- Carries the replaceable cutting blade of a grapple shell and joins it to the shell.
- Datum: the blade's cutting edge, heights upward; widths from the shell's middle.
- Blade: 350 × 80 × 10 mm, flat on the outer face. Three M16 countersunk bolts, 90° heads 30 mm across, 130 mm apart, 42 mm above the edge. The heads must not stand out inside the shell.
- Shell skin: 4 mm thick, starts 117 mm above the edge, inner face flush with this part's.
- Two side cheeks, 6 mm thick, outer faces 163 mm from the middle, meet the inner face.
- Load: 11 kN square to the blade, at its edge.
- Abrasion by stones and soil; blades are changed in the yard.
- 400 a year.

The blade takes the cutting wear, so the lip can be chosen for welding and countersinking: S355, 10 mm thick, laser-cut. It starts 15 mm above the cutting edge, which leaves that much blade to wear before the lip touches the ground, and backs the blade over 65 mm.

It is 340 mm wide: 7 mm outside each cheek for a weld, yet 5 mm inside the blade's ends, so the blade shields it. The countersinks are 30.5 mm across and let the 30 mm heads sit just below the surface. Below each cone 3.5 mm of straight hole remains.

Three further holes, 22 mm in diameter, lie above the blade, and they make the weakest section. Without any help from the cheeks, 11 kN at 97 mm gives 1.07 kN m on 274 mm of remaining width, or 234 MPa. That is below the yield of 355 MPa.

CAD program (build123d, mm):

```python
"""Lip. y = 0 is its lower edge, 15 mm above the blade's cutting edge; z = 0 is its inner face. BOLT_UP and SPARE_UP count from the cutting edge."""

from build123d import *

LIP_L, LIP_H, LIP_T, LIP_UP = 340, 102, 10, 15
BOLT_PITCH = 130
BOLT_UP = 42
BOLT_HOLE = 17.5
BOLT_SINK = 30.5
SPARE_UP, SPARE_D = 97, 22

with BuildPart() as part:
    with BuildSketch():
        Rectangle(LIP_L, LIP_H, align=(Align.CENTER, Align.MIN))
        with Locations((0, SPARE_UP - LIP_UP)), GridLocations(BOLT_PITCH, 0, 3, 1):
            Circle(SPARE_D / 2, mode=Mode.SUBTRACT)
    extrude(amount=LIP_T)
    with Locations(Location((0, BOLT_UP - LIP_UP, 0), (180, 0, 0))), GridLocations(BOLT_PITCH, 0, 3, 1):
        CounterSinkHole(BOLT_HOLE / 2, BOLT_SINK / 2, counter_sink_angle=90)

result = part.part
```
